The long side wall of a welding table carries the top between the legs. The top is a 25 mm plate, 1,500 x 1,000 mm, with corners rounded to 4 mm; the wall stands under its long edge and must finish flush with it.

- **End walls:** 22 mm thick, they butt against the inner face at both ends, flush with the table's ends.
- **Cross ribs:** 16 mm thick and 150 mm deep, they meet the inner face 250 mm either side of the middle.
- **Leg pads:** 22 mm thick, they sit under the lower edge at the corners, starting 12 mm in from the outside. Leg axes are 1,400 mm apart.
- **Bolt seats:** 34 mm across in the plate's underside, centred 50 mm from the edge; keep them clear.

Plate, wall and pads together may be 250 mm high. This wall takes half of 20 kN, spread; the whole top may sink 0.2 mm. Lifting forks bear on the lower edge. Quantity: 600 a year.

Depth gives the stiffness. At 175 mm, the box with plate and pads is 222 mm high, inside the 250 mm allowed. One apron with half the plate has a second moment of about 40 x 10⁶ mm⁴. Under 10 kN over 1,400 mm, 5FL³/384EI gives 0.04 mm, which leaves most of the 0.2 mm for the ribs and plate panels. The lower edge also lies 25 mm below the ribs, so forks meet the apron first.

The 22 mm thickness leaves 11 mm to the nearest bolt seats and puts 10 mm of the lower edge on the leg pads.

It is plasma-cut from weldable S355, and its outside is milled flush after welding. The carrying weld to the plate therefore lies inside, in an 8 mm bevel that no cutter reaches. The bevel stops 22 mm from each end, where the end walls stand; run through, it would leave a notch in the table's end faces. The outer upright corners follow the plate's 4 mm radius, and the lower outside edges are chamfered 1 mm.

The part in CadQuery (millimetres):

```python
"""Long apron. The outer face looks up."""

import cadquery as cq

PLATE = 25
LENGTH = 1500
DEPTH = 200
CORNER_R, TOP_EDGE = 4, 1  # radius of the outer upright corners, chamfer of the lower outside edges
APRON_T = 22
APRON_H = DEPTH - PLATE
WELD_BEVEL = 8  # on the inner edge under the plate
INNER_L = LENGTH - 2 * APRON_T

rounded = (
    cq.Workplane("XZ")
    .rect(LENGTH, 2 * APRON_T)
    .extrude(APRON_H / 2, both=True)
    .edges("|Y")
    .fillet(CORNER_R)
)

bevel = (
    cq.Workplane("YZ", origin=(0, APRON_H / 2, 0))
    .polygon(4, 2 * WELD_BEVEL)
    .extrude(INNER_L / 2, both=True)
)

apron = (
    cq.Workplane("XY")
    .box(LENGTH, APRON_H, APRON_T, centered=(True, True, False))
    .faces("<Y")
    .edges("not <Z")
    .chamfer(TOP_EDGE)
    .intersect(rounded)
    .cut(bevel)
)

result = apron
```
